- Holds the bend reducer's ring, which also carries the wrist, in one cheek of a robot's forearm, and supports the reducer's input shaft.
- Levels run outward from the forearm's middle plane along the bend axis; 0° is forward.
- Cheek: bore Ø54 from 33.5 to 39, face at 39 in a Ø66 pocket, six M3 threads at radius 29.75 (±35, ±75, ±127°). Three Ø8.4 bosses stand in the pocket at (33, 0) and (−7, ±34).
- Reducer ring: end face at 33, bore Ø43.2, six M3 threads on Ø49 from 30°.
- Shaft Ø17 at its bearings; they may lie between 30 and 42.
- A 6 mm belt runs from 44 to 50 and leaves toward 190°, counted anticlockwise from outside.
- Torque 23 N·m at peak. Grease inside, dry outside.
- 400 needed each year.

The ring, the shaft and the cheek need a common centre, so three fits are turned on one piece of 6061-T6: Ø43.16 into the ring, Ø53.96 into the cheek, and a Ø25.99 bore.

The bore takes two 17 × 26 × 5 bearings with a circlip between them: 5 + 1.2 + 5 = 11.2 mm, inside the 12 mm allowed. Sealed bearings keep the grease off the belt, and sealant on the ring's end face keeps it out of the screw holes.

Six M3 screws hold the ring, each with 23 / 0.0245 / 6 = 156 N. Their heads are sunk 2 mm and end at 43, 1 mm under the belt. Their holes leave only 0.8 mm to the spigot's edge, but the cheek's bore surrounds it.

The 3 mm flange is Ø65, with three bites 13.5 mm wide round the bosses.

CAD program (build123d, mm):

```python
"""Bend housing."""

import math
from collections import namedtuple
from build123d import *

TOP = Plane.XY
Flat = namedtuple("Flat", "name level")
Pocket = namedtuple("Pocket", "name outlines top floor cutter root", defaults=(0,))
Spigot = namedtuple("Spigot", "name d top floor outer at lead", defaults=((0, 0), True))
Gland = namedtuple("Gland", "name d width top floor")
Holes = namedtuple("Holes", "name at d top depth kind through", defaults=("drill", False))
Turned = namedtuple("Turned", "start outside inside edge grooves necks", defaults=((), 0.5, (), ()))  # steps (diameter, up to[, end diameter]); grooves in the bore, necks outside
Wave = namedtuple("Wave", "size outer cup width length boss ring_holes ring_screw cup_holes cup_screw pins pin", defaults=((), 0))


def polar(r, angle, about=(0, 0)):
    return about[0] + r * math.cos(math.radians(angle)), about[1] + r * math.sin(math.radians(angle))


def bolt_circle(d, count, first=0, about=(0, 0)):
    return [polar(d / 2, first + 360 * k / count, about) for k in range(count)]


def rounded(corners):
    """The outline of a polygon with corners (u, v, radius)."""
    circles = []
    for before, (u, v, r), after in zip(corners[-1:] + corners, corners, corners[1:] + corners[:1]):
        a, b = math.atan2(v - before[1], u - before[0]), math.atan2(after[1] - v, after[0] - u)
        turn = (b - a + math.pi) % math.tau - math.pi
        r = math.copysign(r, turn)
        circles.append((*polar(r / math.cos(turn / 2), math.degrees(a + turn / 2) + 90, (u, v)), r))
    return circles


def slot(a, b, width):
    return [(*a, width / 2), (*b, width / 2)]


WRIST_X = 405
LEAD_IN = 0.5
PLAY = 0.04
GRIP = 0.01
CLEAR = {3: 3.4, 4: 4.5, 5: 5.5, 6: 6.6, 8: 9}
PITCH = {3: 0.5, 4: 0.7, 5: 0.8, 6: 1, 8: 1.25, 10: 1.5, 12: 1}  # 12 is a fine thread


def notches(screws, width, reach=12):
    return [slot((u, v), polar(reach, way, (u, v)), width) for u, v, way in screws]


NOSE_R = 37.5
WRIST_WEB = 39
CHEEK_SCREWS = [(WRIST_X + 33, 0, 0)] + [(u, s * v, s * way) for s in (1, -1) for u, v, way in ((198, 38, 180), (252, 45, 90), (322, 43.3, 88), (398, 34, 83))]
WRIST_CIRCLE = [polar(29.75, s * a) for s in (1, -1) for a in (35, 75, 127)]
CHEEK_BORE = 54
NOSE_BOSSES = sorted(((u - WRIST_X, v) for u, v, _ in CHEEK_SCREWS if u > WRIST_X - NOSE_R), key=lambda p: math.atan2(p[1], p[0]))
BEND_WEB = (8, 14)
BEND_CUP_HOLES = Holes("flexspline screws", bolt_circle(17, 6, 30), CLEAR[4], -BEND_WEB[0], 6, through=True)
WRIST_FLANGE_Y = 42
BEND_RING_Y = 33
BEND_BEARINGS = (30.5, 36.7)
CLIP = 1.2
BEND_WAVE = Wave(17, 56, 43, 5, 16, 23, bolt_circle(49, 6, 30), 3, BEND_CUP_HOLES.at, 4)  # short cup; the ring is also the wrist's trunnion and the seal's hard track
BEND_HOUSING = Turned(BEND_BEARINGS[0], [(BEND_WAVE.cup + 0.2 - PLAY, BEND_RING_Y), (CHEEK_BORE - PLAY, WRIST_WEB), (65, WRIST_FLANGE_Y)], [(26 - GRIP, WRIST_FLANGE_Y)], 0.3,
                      [(27.2, BEND_BEARINGS[1] - CLIP - 0.05, BEND_BEARINGS[1] + 0.05)])
WRIST_FLANGE_CUTS = [Pocket("bites for the cover bosses", notches([(u, v, math.degrees(math.atan2(v, u))) for u, v in NOSE_BOSSES], 13.5),
                            WRIST_FLANGE_Y, WRIST_WEB - 0.5, 8), Holes("flange screws", WRIST_CIRCLE, CLEAR[3], WRIST_FLANGE_Y, 3, through=True)]
BEND_HOUSING_CUTS = [(TOP, [*WRIST_FLANGE_CUTS, Holes("screw heads", BEND_WAVE.ring_holes, 6, WRIST_FLANGE_Y, 2, "flat"),
                            Holes("circular spline screws", BEND_WAVE.ring_holes, CLEAR[3], WRIST_FLANGE_Y - 2, 7, through=True)])]


def tangents(circles, inset=0):
    """For each circle of an outline: where the outline reaches it, its middle, where it leaves, its radius and the angle turned."""
    circles = [(u, v, r - inset if r else 0) for u, v, r in circles]
    ways = [math.degrees(math.atan2(b[1] - a[1], b[0] - a[0]) - math.asin((b[2] - a[2]) / math.dist(a[:2], b[:2]))) - 90 for a, b in zip(circles, circles[1:] + circles[:1])]
    arcs = []
    for (u, v, r), come, go in zip(circles, ways[-1:] + ways, ways):
        turn = (go - come) % 360 if r >= 0 else -((come - go) % 360)
        arcs.append((*(polar(r, come + turn * k, (u, v)) for k in (0, 0.5, 1)), r, turn))
    return arcs


def sketch(circles, plane=TOP, level=0, inset=0):
    """The face inside an outline."""
    if len(circles) == 1:
        edges = [Edge.make_circle(circles[0][2] - inset, Plane(circles[0][:2]))]
    else:
        arcs, edges = tangents(circles, inset), []
        for (start, middle, end, r, _), following in zip(arcs, arcs[1:] + arcs[:1]):
            edges += ([Edge.make_three_point_arc(start, middle, end)] if r else []) + [Edge.make_line(end, following[0])]
    return Face(Wire(edges)).moved(plane.offset(level).location)


def prism(circles, plane, low, high, mode=Mode.ADD, inset=0):
    return extrude(sketch(circles, plane, low, inset), high - low, dir=plane.z_dir, mode=mode)


def spun(corners, plane=TOP, at=(0, 0), mode=Mode.ADD):
    """A body of revolution about the plane's normal, from corners (radius, level[, fillet])."""
    centre = plane.from_local_coords(at)
    half = Plane(centre, plane.x_dir, -plane.y_dir)
    if sum(a[0] * b[1] - a[1] * b[0] for a, b in zip(corners, corners[1:] + corners[:1])) < 0:
        corners = corners[::-1]
    return revolve(sketch(rounded([(*c, 0)[:3] for c in corners]), half), Axis(centre, plane.z_dir), mode=mode)


def edges_at(part, plane, level):
    """The edges that lie at one level of a side."""
    return [e for e in part.edges() if all(abs(plane.to_local_coords(e @ t).Z - level) < 1e-4 for t in (0, 0.3, 0.7))]


def drilled_depth(holes):
    """How far the drill's full diameter goes: a tap and a reamer need room under them."""
    if holes.through:
        return holes.depth + 0.5
    return holes.depth + (2 * PITCH[holes.d] if holes.kind == "tap" else 1 if holes.kind == "ream" else 0)


def drill_size(holes):
    return round(holes.d - (PITCH[holes.d] if holes.kind == "tap" else 0.2 if holes.kind == "ream" else 0), 2)


def hole_section(holes):
    r, core, end = holes.d / 2, drill_size(holes) / 2, holes.top - drilled_depth(holes)
    if holes.through or holes.kind == "flat":
        return [(0, holes.top), (0, end), (r, end), (r, holes.top)]
    step = [(core, holes.top - holes.depth), (r, holes.top - holes.depth)] if core < r else []
    return [(0, holes.top), (0, end - core * math.tan(math.radians(20))), (core, end), *step, (r, holes.top)]


def removed_by(feature, side):
    """The bodies that one machined feature takes away."""
    f = feature
    if isinstance(f, Flat):
        return [prism([(0, 0, 600)], side, f.level, f.level + 20, Mode.PRIVATE)]
    if isinstance(f, Pocket):
        rooms = [prism(outline, side, f.floor, f.top, Mode.PRIVATE) for outline in f.outlines]
        return [room.fillet(f.root, edges_at(room, side, f.floor)) for room in rooms] if f.root else rooms
    if isinstance(f, Holes):
        return [spun(hole_section(f), side, at, Mode.PRIVATE) for at in f.at]
    r = f.d / 2
    if isinstance(f, Gland):
        return [spun([(r, f.floor), (r + f.width, f.floor), (r + f.width, f.top), (r, f.top)], side, mode=Mode.PRIVATE)]
    if isinstance(f, Spigot):
        tip = [(r - LEAD_IN, f.top), (r, f.top - LEAD_IN)] if f.lead else [(r, f.top)]
        return [spun([(r, f.floor), (f.outer / 2, f.floor), (f.outer / 2, f.top), *tip], side, f.at, Mode.PRIVATE)]
    mouth = [(r, f.top - LEAD_IN), (r + LEAD_IN, f.top)] if f.fit and f.lead else [(r, f.top)]
    return [spun([(0, f.top), (0, f.floor), (r, f.floor), *mouth], side, f.at, Mode.PRIVATE)]


def machine(cuts):
    """Takes the machined features off the part that is being built, side by side."""
    for side, features in cuts:
        add([body for feature in features for body in removed_by(feature, side)], mode=Mode.SUBTRACT)


def contour(start, steps, edge, way):
    """Corners (radius, z) of a turned outside (way 1) or bore (way -1), with a chamfer on each outer edge."""
    points, z = [], start
    for k, (d, to, *end) in enumerate(steps):
        r0, r1 = d / 2, (end or [d])[0] / 2
        rise = way * (r0 - steps[k - 1][::2][-1] / 2) if k else 9
        fall = way * (r1 - steps[k + 1][0] / 2) if k + 1 < len(steps) else 9
        if rise > edge:
            points += [(r0 - way * edge, z), (r0, z + edge)]
        elif rise > 0:
            points += [(r0, z + edge)]
        elif rise < 0:
            points += [(r0, z)]
        if end or fall <= 0:
            points += [(r1, to)]
        else:
            points += [(r1, to - edge)] + [(r1 - way * edge, to)] * (fall > edge)
        z = to
    return points


def contours(turned):
    """The outside and the bore of a turned piece."""
    return contour(turned.start, turned.outside, turned.edge, 1), contour(turned.start, turned.inside, turned.edge, -1)


def ring(bore, d, z0, z1, mode=Mode.ADD, at=(0, 0)):
    return spun([(bore / 2, z0), (d / 2, z0), (d / 2, z1), (bore / 2, z1)], TOP, at, mode)


def turn(outside, inside):
    spun(outside + (inside[::-1] or [(0, outside[-1][1]), (0, outside[0][1])]))


turned = BEND_HOUSING
cuts = BEND_HOUSING_CUTS

with BuildPart() as piece:
    turn(*contours(turned))
    for d, z0, z1 in turned.grooves:
        ring(0, d, z0, z1, Mode.SUBTRACT)
    for d, z0, z1 in turned.necks:
        ring(d, d + 2, z0, z1, Mode.SUBTRACT)
    machine(cuts)

result = piece.part
```
